- A robot's column stands on this piece, which spreads its load into a welded base.
- Datum: column axis; x along the base, y across it.
- Below: two fork tunnels running along y, their flat tops level. Each tunnel's inner wall is 74 to 80 mm from the axis, and its top reaches out to x = 374 mm. Nothing may stick down into them.
- At the ends: the base's side walls, 688 mm apart inside.
- Above: the column's 320 x 380 mm foot plate, with eight M16 screws at x = 0 and ±125, y = 0 and ±150 mm (none in the middle). They reach 20 mm below the foot.
- An M5 earth screw at x = 30, y = 245 mm reaches 9 mm deep.
- Worst load: 1,500 Nm of tipping in any direction, 1,150 Nm of twist, 1.5 kN of weight.
- 150 a year, indoors.

The tipping moment has to reach the tunnels and both side walls, so the pad runs the full 688 mm between the walls. It is 340 mm wide, which leaves 10 mm beside the column's foot for seating and laps 96 mm onto each tunnel.

I take 25 mm S235 plate, laser-cut, welded in, then drilled and tapped. The M16 screws need 20 mm of thread, and at 25 mm their tips stay inside the plate, clear of the forks. Threads in the plate also save nuts that nobody could reach.

With 1,500 Nm along the base, the outer row of three screws pulls 1,500 / 0.25 = 6 kN. It acts 45 mm outside the tunnel's wall. Over the foot's 380 mm that is 6,000 x 45 / (380 x 25² / 6) = 7 MPa, and S235 of this thickness yields at about 225 MPa, so strength is ample.

The earth thread is blind and sits beyond the column's foot, where a lug can be reached.

CAD program (build123d, mm):

```python
"""Column pad."""

import math
from functools import cache
from build123d import *

PITCH = {3: 0.5, 4: 0.7, 5: 0.8, 6: 1, 8: 1.25, 10: 1.5, 12: 1.75, 16: 2}
TAP_DRILL = {3: 2.5, 4: 3.3, 5: 4.2, 6: 5, 8: 6.8, 10: 8.5, 12: 10.2, 16: 14}
STANDING = (Align.CENTER, Align.CENTER, Align.MIN)


def chamfered(points):
    """An outline whose corners (a, b, chamfer) are broken."""
    out = []
    for before, point, after in zip(points[-1:] + points[:-1], points, points[1:] + points[:1]):
        if len(point) == 2:
            out.append(point)
            continue
        for other in (before, after):
            share = point[2] / math.dist(point[:2], other[:2])
            out.append((point[0] + (other[0] - point[0]) * share, point[1] + (other[1] - point[1]) * share))
    return out


def half_section(points):
    """The sketch (radius, z) of a round piece."""
    return Face(Wire.make_polygon([(r, 0, z) for r, z in chamfered(points)]))


def round_body(points):
    return Solid.revolve(half_section(points), 360, Axis.Z)


def bore(diameter, depth):
    return round_body([(0, 0), (diameter / 2, 0), (diameter / 2, -depth), (0, -depth)])


def blind_thread(d, engaged):
    """A tapped hole for a screw that goes in so far: the thread runs on past its tip, and the drill past the thread."""
    thread = math.ceil(engaged + 1.5 * PITCH[d])
    depth = thread + math.ceil(2 * PITCH[d])
    return round_body([(0, 0), (d / 2, 0), (d / 2, -thread), (TAP_DRILL[d] / 2, -thread), (TAP_DRILL[d] / 2, -depth), (0, -depth)])


def holes(cutter, places):
    """Cuts a pattern of holes into the part that is being built."""
    add([place * cutter for place in places], mode=Mode.SUBTRACT)


BASE_W = 700
PLATE_T = 6
PAD_T = 25
INNER_W = BASE_W - 2 * PLATE_T
COLUMN_FOOT = (320, 380)
COLUMN_BOLTS = [(x, y) for x in (-125, 0, 125) for y in (-150, 0, 150) if x or y]
BASE_EARTH = (30, 245)


def at_points(points, z):
    return [Pos(x, y, z) for x, y in points]


@cache
def make_column_pad():
    with BuildPart() as pad:
        Box(COLUMN_FOOT[0] + 20, INNER_W, PAD_T, align=STANDING)
        holes(bore(16, PAD_T), at_points(COLUMN_BOLTS, PAD_T))
        holes(blind_thread(5, 9), at_points([BASE_EARTH], PAD_T))
    return pad.part


result = make_column_pad()
```
